- Seals the service cover of an electrical cabinet against dust and splashes, to IP54.
- The cover is 2 mm steel, 334 × 440 mm with 10 mm corners. It closes an opening of 288 × 394 mm with 4 mm corners, centred on it.
- Ten M4 screws hold the cover, 13 mm outside the opening: four down each side, 140 mm apart, and one in the middle of the top and bottom.
- A steel washer, 12 mm across and 1.6 mm thick, sits at each screw between cover and cabinet.
- The cover comes off whenever the battery does, and the seal must stay with it.
- The sheet is thin and must not bow between screws.
- We need 60 a year.

Thin steel with screws up to 157 mm apart can't press hard, so the seal has to be soft. I take closed-cell EPDM foam, 2.4 mm thick; open cells would let water through. The washers stop the cover at 1.6 mm, which squeezes the foam by a third however tightly the screws are driven.

It is one closed frame, as large as the cover and open where the cabinet is open. A single piece has no joints at the corners, where strips tend to leak. The frame is 23 mm wide, so it can be glued to the cover and comes off with it.

Each screw has a 12.4 mm hole, a loose fit round the 12 mm washer, so no foam is trapped under it. Inside the holes an unbroken band of 6.8 mm remains towards the opening, and 3.8 mm remain outside. Water from the cover's edge therefore has to pass foam to reach a screw, and again to reach the opening. The foam can't close the screw's own thread, whose nut is open to the inside: thread locker does that, fresh each time the cover goes back on. Laser cutting needs no die.

CAD program (FreeCAD, mm):

```python
"""Cover gasket. y is the height above the floor, so the opening's centre lies at (0, 506); z = 0 is the face towards the cabinet."""

import FreeCAD as App
import Part
from FreeCAD import Vector

SIDES = (-1, 1)
OPENING_HALF = 144
OPENING_Z0 = 309
OPENING_Z1 = 703
LID_LAP = 23
LID_SCREW_OFF = 13
GASKET_T = 2.4
LID_ROWS = [OPENING_Z0 - LID_SCREW_OFF + k * (OPENING_Z1 - OPENING_Z0 + 2 * LID_SCREW_OFF) / 3 for k in range(4)]
LID_SCREWS = [(s * (OPENING_HALF + LID_SCREW_OFF), z) for s in SIDES for z in LID_ROWS] + [(0, LID_ROWS[0]), (0, LID_ROWS[-1])]


def rod(d, z0, z1, at=(0, 0)):
    return Part.makeCylinder(d / 2, z1 - z0, Vector(at[0], at[1], z0))


def pad(w, h, r, z0, z1, at=(0, 0)):
    """A rectangle with round corners, raised from z0 to z1."""
    box = Part.makeBox(w, h, z1 - z0, Vector(at[0] - w / 2, at[1] - h / 2, z0))
    corners = [e for e in box.Edges if abs(e.Vertexes[0].Z - e.Vertexes[-1].Z) > (z1 - z0) / 2]
    return box.makeFillet(r, corners)


def opening(more, radius, thick):
    return pad(2 * (OPENING_HALF + more), OPENING_Z1 - OPENING_Z0 + 2 * more, radius, 0, thick, (0, (OPENING_Z0 + OPENING_Z1) / 2))


gasket = opening(LID_LAP, 10, GASKET_T)
gasket = gasket.cut(opening(0, 4, GASKET_T))
gasket = gasket.cut([rod(12.4, 0, GASKET_T, at) for at in LID_SCREWS])

result = gasket
Part.show(result)
```
